Lower half of a slide-in battery pack for a toy aircraft. The user must not be able to open the pack.

Datum: middle plane; y = 0 at the pack's front, z = 0 at its underside. The lid meets it at z = 6.8.

- Bay: 33 mm wide, with rails under the pack.
- Pouch cell, 34 g: 30 mm wide, y 9.3 to 69.8, z 1 to 11.
- Power socket: 10.4 × 5.2 mm, centred at z = 6.8, mouth at y = −3, with ears 13 mm across at y 1.1 to 2.4.
- Charging board: 30 mm wide, y 71.5 to 80.9, underside z = 4.5. Micro USB at x = 9.6, lamp at x = −9.6, both facing aft. Plug push: 35 N.
- The lid's latch, 10 mm wide, has its underside at z = 12.3 at the tail. It must not be pressed more than 2.5 mm.
- Fingers pull the pack out aft through a 15 mm wide notch below its tail.
- 100,000 a year.

Every plug-in pushes the charging board at the cell, and a pouch must not be pressed. A 1.2 mm bulkhead across the tray, 0.1 mm ahead of the board, takes the 35 N. It rises to z = 10.8 and also keeps the board's warmth off the cell.

The tray is an ABS moulding, 32.6 mm wide and 82 mm long, so it slides with 0.2 mm on each side. Walls are 1 mm, to leave the cell its room. ABS also welds to a lid of the same plastic, which closes the pack for good. Two small tongues locate the lid for that. Between two flat rims an ultrasonic weld would take unevenly, and the pack could be prised open. So the tray's rim has a ridge along its middle wherever it meets the lid's flat one, 0.3 mm high and 0.5 mm wide at its foot, which melts into the joint.

At the front, the socket's ears are caught between the end wall and ribs, so mating forces don't reach the solder. Half of each opening for socket, USB and lamp lies in the rim, so all of them are dropped in from above.

A wall at the tail ends the latch's travel after 2.2 mm. Below, a 10 mm wide rib, 3 mm deep, gives the fingers a hold.

The part in FreeCAD (millimetres):

```python
"""Battery tray. A bulkhead takes the push of the USB plug from the charging board, and keeps the board's edge and its warmth from the cell.
Drawn where it sits in the aircraft: the pack's front lies at y = -32 and its underside at z = 12.4."""

import math
import FreeCAD as App
import Part
from FreeCAD import Vector

SIDES = (1, -1)
DRAFT = 1.0
RIB_DRAFT = 0.6
PLAY = 0.1
PACK_W, PACK_FRONT, PACK_REAR, PACK_UNDER, PACK_SEAM, PACK_TOP, PACK_WALL = 16.3, -32, 50, 12.4, 19.2, 26.5, 1.0
CELL, CELL_Y, CELL_GUARD, BULKHEAD = (30, 58, 10), 8.8, (28, 2.5), (38.2, 39.4, 23.2)
COUPLER = (10.4, 7, 5.2)
MATE_Y = -35
EAR = 1.3
SOCKET_EAR_Y = 4.1
LATCH_W = 5
LATCH_T = 1.8
PULL_RIB = (5, 47.4, 48.6, 3)
USB_X = 9.6
CHARGE_LAMP_X = -9.6
CHARGER = (15, 39.5, 48.9)
CHARGER_Z = 16.9
BOARD_T = 1.0
WELD_RIDGE = (0.5, 0.3, 37)  # width at its foot, height, slope of its flanks


def flip(plan, side):
    x0, x1 = sorted(side * x for x in plan[:2])
    return (x0, x1, *plan[2:])


def outline(plan, inset=0.0, z=0.0):
    """The edges of a rectangle (x0, x1, y0, y1) or (x0, x1, y0, y1, radius), drawn inward by inset."""
    x0, x1, y0, y1 = plan[:4]
    r = plan[4] - inset if len(plan) > 4 else 0
    near, far = inset + r, -inset - r
    corners = [(x0 + near, y0 + near, 180), (x1 + far, y0 + near, 270), (x1 + far, y1 + far, 0), (x0 + near, y1 + far, 90)]
    bends = []
    for x, y, start in corners:
        angles = [math.radians(start + turn) for turn in (0, 45, 90)]
        bends.append([Vector(x + r * math.cos(a), y + r * math.sin(a), z) for a in angles])
    edges = []
    for bend, following in zip(bends, bends[1:] + bends[:1]):
        if r:
            edges.append(Part.Arc(*bend).toShape())
        edges.append(Part.LineSegment(bend[-1], following[0]).toShape())
    return edges


def lean(height, draft):
    return abs(height) * math.tan(math.radians(draft))


def Prism(plan, z0, z1, draft=0.0, inset=0.0):
    """A solid on an outline from z0 to z1. It narrows toward z1 by its draft. Flat flanks come out as planes and drafted corners as cones."""
    base = outline(plan, inset, z0)
    top = outline(plan, inset + lean(z1 - z0, draft), z1)
    faces = [Part.Face(Part.Wire(base)), Part.Face(Part.Wire(top))]
    for a, b in zip(base, top):
        if isinstance(a.Curve, Part.Line):
            p, q = [v.Point for v in a.Vertexes]
            s, r = [v.Point for v in b.Vertexes]
            faces.append(Part.Face(Part.makePolygon([p, q, r, s, p])))
        else:
            faces.append(Part.makeLoft([Part.Wire([a]), Part.Wire([b])], False, True).Faces[0])
    return Part.Solid(Part.Shell(faces))


PACK_PLAN = (-PACK_W, PACK_W, PACK_FRONT, PACK_REAR, 1.6)
CELL_FRONT = CELL_Y - CELL[1] / 2 - CELL_GUARD[1]


def pack_openings():
    """Half of each lies in the tray and half in the lid: power socket, micro USB B socket and charging lamp."""
    return [
        Prism((-COUPLER[0] / 2, COUPLER[0] / 2, PACK_FRONT - 1, MATE_Y + COUPLER[1]), PACK_SEAM - COUPLER[2] / 2 - 0.05, PACK_SEAM + COUPLER[2] / 2 + 0.05, inset=-0.05),
        Prism((USB_X - 4.3, USB_X + 4.3, PACK_REAR - 2.6, PACK_REAR + 1), PACK_SEAM - 1.7, PACK_SEAM + 1.8),
        Part.makeCylinder(0.8, 3.6, Vector(CHARGE_LAMP_X, PACK_REAR - 2.6, PACK_SEAM), Vector(0, 1, 0)),
    ]


def pack_half(end):
    """The power socket's ears lie between the front wall and two ribs, and a wall keeps the cell off its solder tails."""
    way, ear_back = math.copysign(1, end - PACK_SEAM), MATE_Y + SOCKET_EAR_Y + EAR
    half = Prism(PACK_PLAN, PACK_SEAM, end, DRAFT)
    half = half.makeFillet(0.6, [e for e in half.Edges if all(abs(v.Z - end) < 1e-5 for v in e.Vertexes)])
    half = half.cut(Prism(PACK_PLAN, PACK_SEAM - way * 0.1, end - way * PACK_WALL, DRAFT, PACK_WALL))
    ribs = [Prism((-7, 7, CELL_FRONT - 1.2, CELL_FRONT - PLAY), end - way * 0.8, PACK_SEAM, RIB_DRAFT)]
    for side in SIDES:
        ribs.append(Prism(flip((3.9, COUPLER[0] / 2 + EAR + 1.3, ear_back + 0.03, ear_back + 1.3), side), end - way * 0.8, PACK_SEAM, RIB_DRAFT))
        ribs.append(Prism(flip((COUPLER[0] / 2 + EAR + 0.15, COUPLER[0] / 2 + EAR + 1.25, PACK_FRONT + 0.6, ear_back + 0.6), side), end - way * 0.8, PACK_SEAM, RIB_DRAFT))
        ribs.append(Prism(flip((CHARGER[0] - 1.9, CHARGER[0] - 0.7, CHARGER[1] + (0.3 if way > 0 else -0.5), CHARGER[1] + 2.1), side), end - way * 0.8, CHARGER_Z + (BOARD_T + 0.05) * (way > 0), RIB_DRAFT))
    for rib in ribs:
        half = half.fuse(rib)
    return half.removeSplitter()


part = pack_half(PACK_UNDER)
added = [Prism((-PULL_RIB[0], *PULL_RIB[:3], 0.4), PACK_UNDER + 0.3, PACK_UNDER - PULL_RIB[3], DRAFT)]
for x in (-12, 0, USB_X):
    added.append(Prism((x - 0.55, x + 0.55, CHARGER[2] - 2.5, PACK_REAR - 0.6), PACK_UNDER + 0.8, CHARGER_Z, RIB_DRAFT))
added.append(Prism((0.6 - PACK_W, PACK_W - 0.6, *BULKHEAD[:2]), PACK_UNDER + 0.8, PACK_SEAM, RIB_DRAFT))
added.append(Prism((PACK_WALL + 0.3 - PACK_W, PACK_W - PACK_WALL - 0.3, *BULKHEAD[:2]), PACK_SEAM, BULKHEAD[2], RIB_DRAFT, lean(PACK_SEAM - PACK_UNDER - 0.8, RIB_DRAFT)))
added.append(Prism((-LATCH_W - 0.85, USB_X - 4.35, PACK_REAR - PACK_WALL, PACK_REAR), PACK_SEAM, PACK_TOP - LATCH_T - 2.2, RIB_DRAFT))  # ends the latch's travel
for side in SIDES:  # tongues that locate the lid for welding
    added.append(Prism(flip((PACK_W - PACK_WALL - 1.2, PACK_W - PACK_WALL - 0.1, PACK_FRONT + 2.6, PACK_FRONT + 5.4), side), PACK_SEAM - 1, PACK_SEAM + 1.5))
    added.append(Prism(flip((PACK_W - PACK_WALL - 1.25, PACK_W - 0.6, PACK_FRONT + 2.5, PACK_FRONT + 5.5), side), PACK_SEAM, PACK_UNDER + 0.8, -RIB_DRAFT))

# ridge on the rim that melts into the weld; it stops short of the lamp's hole and of the latch's slot in the lid
foot, height, slope = WELD_RIDGE
ridge = Prism(PACK_PLAN, PACK_SEAM, PACK_SEAM + height, slope, (PACK_WALL - foot) / 2)
ridge = ridge.cut(Prism(PACK_PLAN, PACK_SEAM, PACK_SEAM + height, -slope, (PACK_WALL + foot) / 2))
for x0, x1 in ((CHARGE_LAMP_X - 1, CHARGE_LAMP_X + 1), (-LATCH_W - 1.2, USB_X)):
    ridge = ridge.cut(Prism((x0, x1, PACK_REAR - 2, PACK_REAR + 1), PACK_SEAM - 1, PACK_SEAM + 1))
added.append(ridge)

for shape in added:
    part = part.fuse(shape).removeSplitter()
for opening in pack_openings():
    part = part.cut(opening)

result = part.removeSplitter()
Part.show(result)
```
